Base of an 8 kg robotic mower; 20,000 a year. Everything is fixed to it, and it keeps rain and hose water (IP25) off the electrics. Datum: lawn under the axle's middle; x right, y forward, z up, mm.

- Two gearmotors, 42 across and 100 long, along x at z 98. Plates close them in at x ±132, each on four 3.9 screws at (±31, ±19) round the axis.
- Cutter cup, 84 across, slides upright at (0, 140) on 8 mm rods at (±42, 100). Its sleeves on the rods come down to z 97.
- Battery 134 × 70 × 22, centred at y 234; strap screws at x ±76, z 112.
- Main board: holes (±72, 5 ±38), z 124. Sensor board: (±55, 276), z 120.
- Cover closes it at z 130, on a 3 mm sealing cord.
- Nose: M4 bolts along x at x ±87, y 315.5 and 334, z 102.
- Guard, from below: screws at (±77, -100), (±75, 75), (±70, 245).
- Membrane vent, snapped in from below: a 10 mm hole through 6 mm at (-62, 150).
- Loads: 30 N a wheel at x ±165, 20 g in a parcel drop; 4.5 N m a wheel.

One tub carries everything, so the axes depend on one moulding. Glass-filled polypropylene is stiff and doesn't mind water. At 20,000 a year a mould with side slides pays.

The tub is 180 × 430 mm with 3 mm walls. Its floor lies at z 72 under the motors and steps up to 85 ahead of them, round the cutter.

A tube on each side, formed by a slide, carries its gearmotor. At 20 g a wheel puts 600 N on a lever of 75 mm from the tub's wall. There the tube is 51.2 outside and 43.7 inside, and sees 45,000 / 6,180 = 7 MPa.

The rim has a flange 8 mm wide with a groove 3.8 × 2.3 mm, which squeezes the cord by 0.7 mm. Sixteen screw bosses stand outside the groove, so their holes can't leak inward.

A collar stands round the cutter's opening, to carry a seal that wipes the cup and keeps out spray from below. The rods press into bosses with bores of 7.92. Hollow posts carry the boards, ribs frame the battery, and two arms reach forward to the nose.

CAD program (build123d, mm):

```python
"""Chassis."""

import math
from build123d import *

TYRE_R = 98
AXLE_Z = TYRE_R
CUT_Y = 140
CUT_Z = 50  # height of cut as drawn
CUT_LOW = 20
DRAFT = math.tan(math.radians(0.75))
WALL = 3
BOSS, PILOT, CLEAR = 8.4, 3.1, 4.4  # for ST3.9
SMALL_PILOT = 2.3
RIM_Z, FLANGE, FLANGE_T = 130, 8, 4.4
TUB = [(90, -126, 25), (90, 304, 25)]
TUB_DRAFT = math.tan(math.radians(1))
BAY_FLOOR, DECK_FLOOR, RAMP = 72, 85, (30, 55)
RIM_SCREWS = [(50, -138), (102, -100), (102, -48), (102, 55), (102, 135), (102, 205), (102, 276), (40, 316)]
CORD_OUT = 2
GROOVE_W = 3.8
GROOVE_DEEP = 2.3
TUBE_END = 132
TUBE_BORE = 43.6
PLATE_SCREWS = [(31, 19), (31, -19)]
ARM_X, GUSSET_Y, NOSE_SCREWS = 87, 308, [(315.5, 102), (334, 102)]
VENT_AT = (-62, 150)
CLIPS = [(76, 100), (76, 170)]
NOSE_TOP = 117
CHEEK_Z = 75
MAIN_AT = (0, 5, 124)
MAIN_HOLES = (72, 38)
SENSOR_AT = (0, 280, 120)
SENSOR_HOLES = (55, -4)
BATTERY_Y = 234
BATTERY_SIZE = (134, 70, 22)
STRAP_X = 76
CUSHION_GAP = 2
STRAP_Z = DECK_FLOOR + WALL + BATTERY_SIZE[2] + CUSHION_GAP
GUARD_SCREWS = [(77, -100), (75, 75), (70, 245)]
ROD_AT = (42, 100)
ROD_D = 8
ROD_Z = 87
SLEEVE_Z = (127, 168)
OVERRUN = 0.5
COLLAR_R = 43.5
COLLAR_Z = 94


def both(places):
    """Places on the right side, and their twins on the left."""
    return [(side * p[0], *p[1:]) for p in places for side in (1, -1)]


def whole(half):
    """A symmetric outline, anticlockwise, from its right half."""
    return [*half, *[(-p[0], *p[1:]) for p in half[::-1] if p[0]]]


def moved_in(points, inset):
    """Each corner of an anticlockwise outline, moved so that its sides move in by inset."""
    flat, out = [Vector(p[0], p[1]) for p in points], []
    for a, b, c, p in zip(flat[-1:] + flat[:-1], flat, flat[1:] + flat[:1], points):
        m, n = [Vector(-d.Y, d.X).normalized() for d in (b - a, c - b)]
        q = b + (m + n) * (inset / (1 + m.dot(n)))
        out.append((q.X, q.Y, *p[2:]))
    return out


def cornered(points, inset, z):
    """An outline of straight sides through corners (x, y) or (x, y, radius)."""
    corners, arcs = [Vector(p[0], p[1], z) for p in moved_in(points, inset)], []
    for a, b, c, p in zip(corners[-1:] + corners[:-1], corners, corners[1:] + corners[:1], points):
        u, v = (a - b).normalized(), (c - b).normalized()
        if len(p) < 3:
            arcs.append((b, None, b))
            continue
        radius, half = max(p[2] - math.copysign(1, v.cross(u).Z) * inset, 0.4), math.acos(u.dot(v)) / 2
        arcs.append((b + u * (radius / math.tan(half)), b + (u + v).normalized() * (radius / math.sin(half) - radius), b + v * (radius / math.tan(half))))
    edges = []
    for (start, middle, end), after in zip(arcs, arcs[1:] + arcs[:1]):
        edges += [Edge.make_three_point_arc(start, middle, end)] if middle is not None else []
        edges.append(Edge.make_line(end, after[0]))
    return Wire(edges)


def prism(points, *levels, outline=cornered):
    """A solid through levels (z, inset) of one outline."""
    return Solid.make_loft([outline(points, inset, z) for z, inset in levels], ruled=True)


def drafted(points, z0, z1, inset=0.0, outline=cornered, draft=DRAFT):
    """An outline at z0, narrowing toward z1."""
    return prism(points, (z0, inset), (z1, inset + draft * abs(z1 - z0)), outline=outline)


def turned(profile, at=(0, 0)):
    """A profile of (radius, z), turned about an upright axis."""
    section = Face(Wire.make_polygon([(r, 0, z) for r, z in profile]))
    return Solid.revolve(section, 360, Axis.Z).moved(Location((*at[:2], 0)))


def peg(d, z0, z1, at=(0, 0), draft=DRAFT):
    """A round boss or core: d across at z0, narrowing toward z1. A negative draft widens it."""
    return turned([(0, z0), (d / 2, z0), (d / 2 - draft * abs(z1 - z0), z1), (0, z1)], at)


def bore(d, z0, z1, at=(0, 0)):
    return peg(d, z0, z1, at, 0)


def seat(d, z0, z1, at=(0, 0), draft=0, lead_in=0.4):
    """A hole with a lead-in at z0."""
    way = math.copysign(1, z1 - z0)
    return turned([(0, z0), (d / 2 + lead_in, z0), (d / 2, z0 + way * lead_in), (d / 2 - draft * abs(z1 - z0), z1), (0, z1)], at)


def pilot(d, z0, z1, at=(0, 0)):
    """A cored hole for a thread-forming screw."""
    return seat(d, z0, z1, at, 0.7 * DRAFT)


def block(x0, x1, y0, y1, z0, z1):
    return Solid.make_box(x1 - x0, y1 - y0, z1 - z0, Plane((x0, y0, z0)))


def box_outline(x0, x1, y0, y1, *radius):
    return [(x1, y0, *radius), (x1, y1, *radius), (x0, y1, *radius), (x0, y0, *radius)]


def rib(a, b, thickness, z0, z1):
    """A wall from a to b: thickness at its root z0, thinner toward z1."""
    d = (Vector(*b) - Vector(*a)).normalized() * (thickness / 2)
    return drafted([(a[0] + d.Y, a[1] - d.X), (b[0] + d.Y, b[1] - d.X), (b[0] - d.Y, b[1] + d.X), (a[0] - d.Y, a[1] + d.X)], z0, z1, draft=0.8 * DRAFT)


def across(profile, half=250):
    """A side profile of (y, z), right across the mower."""
    return Solid.extrude(Face(Wire.make_polygon([(-half, y, z) for y, z in profile])), (2 * half, 0, 0))


def cut(*tools):
    """Takes solids, or lists of them, out of the part that is being built."""
    add([solid for tool in tools for solid in (tool if isinstance(tool, list) else [tool])], mode=Mode.SUBTRACT)


def at_side(side, x, y=0, z=AXLE_Z):
    """The place of a piece whose z points outward on the right (1) or left (-1) side; its y points up."""
    return Plane((side * x, y, z), x_dir=(0, side, 0), z_dir=(side, 0, 0)).location


def tub_body(wall=0.0, top=RIM_Z):
    """The chassis tub, or with wall the room in it: a deep bay for the drives, a raised deck over the cutter."""
    sides = prism(whole(TUB), (60, wall + TUB_DRAFT * (RIM_Z - 60)), (top, wall + TUB_DRAFT * (RIM_Z - top)))
    lap = 0.27 * wall
    floor = [(-150, BAY_FLOOR + wall), (RAMP[0] - lap, BAY_FLOOR + wall), (RAMP[1] - lap, DECK_FLOOR + wall), (330, DECK_FLOOR + wall), (330, 200), (-150, 200)]
    return sides & across(floor)


def main_holes():
    return [(x, way * y) for x, y in both([MAIN_HOLES]) for way in (1, -1)]


def board_posts():
    """Place and top of the posts that carry the main board and the sensor board."""
    main = [(x, MAIN_AT[1] + y) for x, y in main_holes()]
    return [(p, MAIN_AT[2]) for p in main] + [((x, SENSOR_AT[1] + y), SENSOR_AT[2]) for x, y in both([SENSOR_HOLES])]


def floor_at(y):
    return BAY_FLOOR + (DECK_FLOOR - BAY_FLOOR) * min(max((y - RAMP[0]) / (RAMP[1] - RAMP[0]), 0), 1)


def post_cores(grown=0.0):
    """The board posts are hollow from below."""
    return [peg(7 + 2 * grown, floor_at(at[1]) - 4, top - 12 + grown, at, 1.6 / (top - 8 - floor_at(at[1]))) for at, top in board_posts()]


def rim_ear(at, reach=11):
    """The outline of a lug that runs from the rim's flange out to at."""
    x, y = at
    r = BOSS / 2 + 1.2
    if abs(x) > TUB[0][0]:
        return box_outline(*sorted((x - math.copysign(reach, x), x + math.copysign(r, x))), y - r, y + r, r - 0.4)
    return box_outline(x - r, x + r, *sorted((y - math.copysign(reach, y), y + math.copysign(r, y))), r - 0.4)


def motor_tube():
    """The tube round a gearmotor with its four screw bosses; z runs outward from the mower's middle."""
    root, tube = TUB[0][0] - 2, []
    for x, y in both(PLATE_SCREWS):
        tube += [peg(BOSS + 0.4, root, TUBE_END, (x, y), 0.7 * DRAFT), rib((x * 0.66, y * 0.66), (x, y), 2.8, root, TUBE_END - 0.5)]
    return peg(TUBE_BORE + 7.6, root, TUBE_END, draft=0.7 * DRAFT).fuse(*tube)


def motor_tube_holes():
    return [peg(TUBE_BORE + 0.9, TUBE_END, TUB[0][0] - 5, draft=0.7 * DRAFT), *[peg(CLEAR + 0.2, TUBE_END, TUBE_END - 14, p) + pilot(PILOT, TUBE_END - 14, TUB[0][0] + 1, p) for p in both(PLATE_SCREWS)]]


def nose_arm(side):
    """An arm that carries the nose. It leaves the tub's corner squarely, as a gusset under the flange."""
    end, top = NOSE_SCREWS[-1][0] + 8, NOSE_TOP - WALL - 0.3
    plan = [(side * x, y) for x, y in ((78.8, 297.4), (ARM_X, GUSSET_Y + 1.6), (ARM_X, end), (ARM_X - 3.6, end), (ARM_X - 3.6, GUSSET_Y + 2.6), (75.8, 299.4))][::side]
    return prism(plan, (DECK_FLOOR + 6, 0.4), (RIM_Z, 0)) - across([(GUSSET_Y, top), (end + 1, top), (end + 1, RIM_Z + 1), (GUSSET_Y - 0.3, RIM_Z + 1)])


def tub_skirt():
    """The sides go on down to the guard, in line with the nose's cheeks."""
    tub = whole(TUB)
    ring = prism(tub, (CHEEK_Z, 1.35), (DECK_FLOOR + 1, 1.15)) - prism(tub, (CHEEK_Z - 1, 3.35), (DECK_FLOOR + 2, 3.55))
    return ring & block(-100, 100, RAMP[0], 320, 0, RIM_Z)


deck, tub, rod_foot = DECK_FLOOR + WALL, whole(TUB), SLEEVE_Z[0] - (CUT_Z - CUT_LOW) - OVERRUN
half_w, half_l = BATTERY_SIZE[0] / 2 + 1.3, BATTERY_SIZE[1] / 2 + 1.3
with BuildPart() as chassis:
    add([tub_body(), tub_skirt()])
    add([peg(BOSS + 0.4, DECK_FLOOR + 1, BAY_FLOOR, p) for p in both(GUARD_SCREWS[1:])])
    add(prism(tub, (RIM_Z - FLANGE_T - 0.15, 1), (RIM_Z - FLANGE_T, -FLANGE + 0.1), (RIM_Z, -FLANGE)))
    add([prism(rim_ear(at), (RIM_Z - WALL, 0), (RIM_Z, 0)).fuse(peg(BOSS, RIM_Z - 1, NOSE_TOP, at)) for at in both(RIM_SCREWS)])
    add([shape for side in (1, -1) for shape in (motor_tube().moved(at_side(side, 0)), nose_arm(side))])
    cut(tub_body(WALL, RIM_Z + 1))
    groove = [prism(tub, (RIM_Z - GROOVE_DEEP, -CORD_OUT + way * GROOVE_W / 2), (RIM_Z + 1, -CORD_OUT + way * GROOVE_W / 2)) for way in (-1, 1)]
    cut(groove[0] - groove[1])
    # inside: collar round the cutter, seats for the guide rods, board posts, battery cradle, vent seat and cable clips
    inside = [peg(2 * COLLAR_R + 5.4, deck - 1, COLLAR_Z, (0, CUT_Y)), peg(16, deck - 1, deck + 3, VENT_AT)]
    inside += [peg(ROD_D + 6, deck - 1, rod_foot, p) for p in both([ROD_AT])]
    inside += [peg(11.5, floor_at(at[1] - 6) + 1, top, at, 2.2 / (top - floor_at(at[1]))) & tub_body(1) for at, top in board_posts()]
    inside += [peg(BOSS + 0.4, deck - 1, STRAP_Z, p) for p in both([(STRAP_X, BATTERY_Y)])] + [peg(BOSS + 0.4, BAY_FLOOR + 2, deck, p) for p in both(GUARD_SCREWS[:1])]
    inside += [rib((x, BATTERY_Y - 28), (x, BATTERY_Y + 28), 2.2, deck - 1, deck + 10) for x in (half_w, -half_w)]
    inside += [rib((-45, BATTERY_Y + y), (45, BATTERY_Y + y), 2.2, deck - 1, deck + 10) for y in (half_l, -half_l)]
    inside += [rib((x + way * 3.4, y - 4), (x + way * 3.4, y + 4), 2.2, deck - 1, deck + 12) for x, y in both(CLIPS) for way in (1, -1)]
    add(inside)
    cut(
        peg(2 * COLLAR_R + 0.4, DECK_FLOOR - 1, COLLAR_Z + 1, (0, CUT_Y)),
        bore(10, DECK_FLOOR - 1, deck + 4, VENT_AT),
        [seat(ROD_D - 0.08, rod_foot, ROD_Z, p) for p in both([ROD_AT])],
        [pilot(PILOT, BAY_FLOOR, DECK_FLOOR + 0.5, p) for p in both(GUARD_SCREWS)],
        [pilot(PILOT, RIM_Z, NOSE_TOP - 1, p) for p in both(RIM_SCREWS)],
        [pilot(PILOT, STRAP_Z, deck, p) for p in both([(STRAP_X, BATTERY_Y)])],
        [pilot(SMALL_PILOT, top, top - 9.5, at) for at, top in board_posts()],
        post_cores(),
        [hole.moved(at_side(side, 0)) for side in (1, -1) for hole in motor_tube_holes()],
        [bore(CLEAR, ARM_X - 5, ARM_X + 1).moved(at_side(side, 0, *at)) for side in (1, -1) for at in NOSE_SCREWS],
    )

result = chassis.part
```
